This plate closes the front of a robot joint's gear and carries the moving link. 1,000 are needed a year. Distances run rearward from its output face.

- Link: seats flat on the face, 67 mm across, and presses with up to 23.68 kN. Sixteen M3 screws, evenly spaced on a 61 mm circle, pass through to threads behind and transmit 102 N m.
- Gear ring behind: 67 mm outside, front face at 3.5 mm, centring bore 53 mm and 1.2 mm deep.
- Four M2 screws on the same circle, midway between M3 places, hold the plate until the link is on. Their heads must stay below the face.
- Centre tube: 18 mm, with a 32 mm flange seated at 0.5 mm and six M2 screws on a 25 mm circle.
- Grease behind must not escape; O-rings of 1 mm cord are available.
- Turning parts start at 5.0 mm, or at 6.0 mm inside 30 mm diameter.

The link's screws clamp the plate's rim against the gear ring, so the 102 N m stays in the rim. So does the link's 23.68 kN, at 34 MPa over about 700 mm² of contact. The rim keeps its full 3.5 mm at those screws, and the middle can be light. A recess in front and a hollow behind leave a web of 1.3 mm.

I turn it from 7075-T6 bar, which suits the short M2 threads for the tube, 3.1 mm deep. Those threads sit in a 28.6 mm boss that reaches back to 5.3 mm. Their drilled holes end at 4.6 mm, so grease can't get in, and the boss clears the turning parts by 0.7 mm.

A spigot of 52.97 mm, 1 mm long, centres the plate in the gear ring. A groove 0.8 mm deep around it and a rebate at the bore each squeeze a 1 mm O-ring by a fifth. The four M2 heads are countersunk in notches 0.4 mm deep, so the link sits flat. The plate is anodised.

The model, in build123d:

```python
"""Output plate."""

from math import cos, hypot, radians, sin
from build123d import *

OUTPUT_D = 67
PLATE_T = 3.5
EDGE = 0.5  # chamfer on the end faces
LEAD = 0.3  # chamfer at seams, and lead-in of seats and spigots
FINE = 0.2  # broken edge
PILOT_PLAY = 0.03
PITCH = {1.6: 0.35, 2: 0.4, 2.5: 0.45, 3: 0.5}
CLEAR = {1.6: 1.8, 2: 2.2, 2.5: 2.7, 3: 3.5}
SUNK_HEAD = {1.6: (3.2, 0.9), 2: (4.48, 1.3)}  # countersunk, M2 to ISO 10642: head, key
CORD = 1  # O-rings
REBATE_W, REBATE_H = 1.25, 0.8  # squeezes the cord by a fifth
TUBE_SEAL = (18, 24, 3)
RETAIN_ANGLES, NOTCH_W, NOTCH_H = [45 + 90 * k for k in range(4)], 5, 0.4  # screws in notches that run out in the rim's chamfer hold the plate until the load is bolted on
OUTPUT_BOLT_R, OUTPUT_PLACES = 30.5, 16
OUTPUT_ANGLES = [RETAIN_ANGLES[0] + (k + 0.5) * 360 / OUTPUT_PLACES for k in range(OUTPUT_PLACES)]
RECESS_D, RECESS_H = 52, 1.5
PLATE_WEB, PLATE_HOLLOW_D = 1.3, 50.6  # hollow from behind, between boss and spigot
GEAR_PILOT_D, PLATE_PILOT_D, PLATE_SPIGOT, GROOVE_W = 54, 53, 1, 1.5
TUBE_SEAT, TUBE_DEPTH = 0.5, 3.1  # the tube's flange lies this far under the output face; its threads
PLATE_BOSS_D, PLATE_BOSS_Z = 28.6, 5.3  # keeps those threads out of the grease
TUBE_D = TUBE_SEAL[0]
TUBE_FLANGE_D = 32
TUBE_SCREW_R, TUBE_SCREW_ANGLES = 12.5, [60 * k for k in range(6)]


def polar(r, angle):
    return r * cos(radians(angle)), r * sin(radians(angle))


def circle_of(r, angles):
    return [polar(r, a) for a in angles]


def chamfered(section):
    """The corners of a half section, given as (radius, z) or (radius, z, chamfer)."""
    points = []
    for k, (r, z, *size) in enumerate(section):
        for other in (section[k - 1], section[(k + 1) % len(section)]) if size else ():
            share = size[0] / hypot(other[0] - r, other[1] - z)
            points.append((r + (other[0] - r) * share, z + (other[1] - z) * share))
        if not size:
            points.append((r, z))
    return points


def half_section(section):
    with BuildSketch(Plane.XZ) as sketch:
        Polygon(*chamfered(section), align=None)
    return sketch.sketch


def holes(r, angles, z, front=False):
    """Places on a bolt circle, on a face that looks to the rear or to the front."""
    return Locations(*[Location((x, y, z), (180 * front, 0, 0)) for x, y in circle_of(r, angles)])


def drilled_depth(d, thread_depth):
    return thread_depth + 2.5 * PITCH[d]


def tapped(d, depth):
    Hole(d / 2, depth)
    Hole((d - PITCH[d]) / 2, drilled_depth(d, depth))


def countersunk(depth, d=2, sunk=0):
    CounterSinkHole(CLEAR[d] / 2, SUNK_HEAD[d][0] / 2 + sunk, depth, 90)


PLATE_SECTION = [
    (TUBE_D / 2, TUBE_SEAT + REBATE_H, LEAD), (TUBE_D / 2 + REBATE_W, TUBE_SEAT + REBATE_H), (TUBE_D / 2 + REBATE_W, TUBE_SEAT),
    (RECESS_D / 2, TUBE_SEAT), (RECESS_D / 2, 0, LEAD), (OUTPUT_D / 2, 0, EDGE), (OUTPUT_D / 2, PLATE_T, LEAD),
    ((PLATE_PILOT_D - PILOT_PLAY) / 2, PLATE_T), ((PLATE_PILOT_D - PILOT_PLAY) / 2, PLATE_T + PLATE_SPIGOT, LEAD),
    (PLATE_BOSS_D / 2, PLATE_T + PLATE_SPIGOT), (PLATE_BOSS_D / 2, PLATE_BOSS_Z, FINE), (TUBE_D / 2, PLATE_BOSS_Z, LEAD)]
GROOVE_R = (GEAR_PILOT_D + CORD) / 2

with BuildPart() as plate:
    revolve(half_section(PLATE_SECTION), Axis.Z)
    with BuildSketch():
        Circle(RECESS_D / 2)
        Circle(TUBE_FLANGE_D / 2, mode=Mode.SUBTRACT)
    extrude(amount=RECESS_H, mode=Mode.SUBTRACT)
    with BuildSketch(Plane.XY.offset(PLATE_T)):
        Circle(GROOVE_R + GROOVE_W / 2)
        Circle(GROOVE_R - GROOVE_W / 2, mode=Mode.SUBTRACT)
    extrude(amount=-REBATE_H, mode=Mode.SUBTRACT)
    with BuildSketch(Plane.XY.offset(RECESS_H + PLATE_WEB)):
        Circle(PLATE_HOLLOW_D / 2)
        Circle(PLATE_BOSS_D / 2, mode=Mode.SUBTRACT)
    extrude(amount=PLATE_T, mode=Mode.SUBTRACT)
    with BuildSketch():
        with PolarLocations(OUTPUT_BOLT_R + NOTCH_W / 2, len(RETAIN_ANGLES), RETAIN_ANGLES[0]):
            SlotCenterToCenter(NOTCH_W, NOTCH_W)
    extrude(amount=NOTCH_H, mode=Mode.SUBTRACT)
    with holes(OUTPUT_BOLT_R, OUTPUT_ANGLES, 0):
        Hole(CLEAR[3] / 2)
    with holes(OUTPUT_BOLT_R, RETAIN_ANGLES, NOTCH_H, front=True):
        countersunk(PLATE_T)
    with holes(TUBE_SCREW_R, TUBE_SCREW_ANGLES, TUBE_SEAT):
        tapped(2, TUBE_DEPTH)

result = plate.part
```
